Design the first gear of a toy car's drive, pushed onto the motor by the builder.

Datum: the motor's front face, on its shaft's axis.
- The shaft is smooth, 2 mm thick, and ends 10 mm from the face.
- The mating gear has 44 teeth, module 0.5, pressure angle 20°, profile shift -0.3. Its axis is 14.5 mm away. Its teeth lie from 9.7 to 11.2 mm and can float 0.3 mm either way. Total backlash should be 0.15 mm.
- Screw heads reach 4.6 mm from the face, so keep beyond 5 mm. The outer limit is 20 mm.

The motor gives at most 0.44 mN m and runs at about 840 rpm. There is no lubricant. The place along the shaft must come right without measuring. Quantity: 50,000 a year.

The mating teeth lie mostly beyond the shaft's end, so this gear has to reach past it. I close the outer end of the bore with a 1.5 mm floor. The shaft stops on that floor, so the builder presses until it stops and the place is right.

A 14.5 mm centre distance with 44 teeth of module 0.5 leaves 14 teeth. A shift of +0.3 balances the mating gear's and keeps the roots from being undercut.

The gear is 5 mm long and covers 6.5 to 11.5 mm. The mating teeth, with their float, need 9.4 to 11.5.

It is moulded in acetal, which runs dry. The 3.5 mm deep bore measures 1.9 mm over six ribs that crush onto the shaft. The flutes between them also let the air out of the blind hole. Each tooth is thinned by half the backlash. With 0.44 mN m at a 3.5 mm radius, the teeth carry only 0.13 N.

The part in CadQuery (millimetres):

```python
"""Motor pinion. Its closed outer end lies at z = 0, 11.5 from the motor's face, and +Z points back to the motor."""

from math import acos, cos, pi, radians, sin, tan
import cadquery as cq

PRESS_BORE, RIBS, FLUTE_D, FLUTE_DEPTH = 1.9, 6, 0.8, 0.2  # plastic bores, measured over their crush ribs
LEAD_IN = 0.3
MODULE, PRESSURE_ANGLE, SHIFT, BACKLASH = 0.5, 20, 0.3, 0.15
DEDENDUM, TOOTH_ROOT = 1.4 * MODULE, 0.3 * MODULE
MOTOR_TEETH = 14
PINION_L, PINION_FLOOR = 5, 1.5  # the motor's shaft stops on the floor of the bore


def polar(radius, angle):
    return radius * cos(angle), radius * sin(angle)


def bore(diameter, length):
    """The room of a blind bore along Z, with its floor at z = 0 and a lead-in at its mouth."""
    r = diameter / 2
    return (
        cq.Workplane("XZ")
        .polyline([(0, 0), (r, 0), (r, length - LEAD_IN), (r + LEAD_IN, length), (0, length)])
        .close()
        .revolve(360, (0, 0), (0, 1))
    )


def ribbed_bore(length):
    """The room of a bore that grips a smooth shaft: its ribs crush, and the hub round them is hardly stretched."""
    flutes = (
        cq.Workplane("XY")
        .polarArray(PRESS_BORE / 2 + FLUTE_DEPTH - FLUTE_D / 2, 0, 360, RIBS)
        .circle(FLUTE_D / 2)
        .extrude(length)
    )
    return bore(PRESS_BORE, length).union(flutes)


def toothed(teeth, shift, phase=0):
    """Outline of an involute spur gear, with a tooth on +X, or phase pitches past it."""
    angle, pitch_r = radians(PRESSURE_ANGLE), MODULE * teeth / 2
    base_r, tip_r, root_r = pitch_r * cos(angle), pitch_r + MODULE * (1 + shift), pitch_r - DEDENDUM + MODULE * shift
    thickness = MODULE * (pi / 2 + 2 * shift * tan(angle)) - BACKLASH / 2
    start_r = max(base_r, root_r + TOOTH_ROOT)
    radii = [start_r + (tip_r - start_r) * (k / 4) ** 1.5 for k in range(5)]
    rolls = [acos(base_r / r) for r in radii]
    flank = [(r, thickness / 2 / pitch_r + tan(angle) - angle - tan(roll) + roll) for r, roll in zip(radii, rolls)]
    pitch, foot = 2 * pi / teeth, flank[0][1]
    heel = foot + TOOTH_ROOT / root_r
    outline = cq.Workplane("XY").moveTo(*polar(root_r, phase * pitch - heel))
    for k in range(teeth):
        at = (k + phase) * pitch
        rising = [polar(r, at - half) for r, half in flank]
        falling = [polar(r, at + half) for r, half in reversed(flank)]
        outline = (
            outline.bezier([polar(root_r, at - foot), rising[0]], includeCurrent=True)
            .spline(rising[1:], includeCurrent=True)
            .threePointArc(polar(tip_r, at), falling[0])
            .spline(falling[1:], includeCurrent=True)
            .bezier([polar(root_r, at + foot), polar(root_r, at + heel)], includeCurrent=True)
            .threePointArc(polar(root_r, at + pitch / 2), polar(root_r, at + pitch - heel))
        )
    return outline.close()


def make_motor_pinion():
    room = ribbed_bore(PINION_L - PINION_FLOOR).translate((0, 0, PINION_FLOOR))
    return toothed(MOTOR_TEETH, SHIFT, 0.5).extrude(PINION_L).cut(room)


result = make_motor_pinion()
```
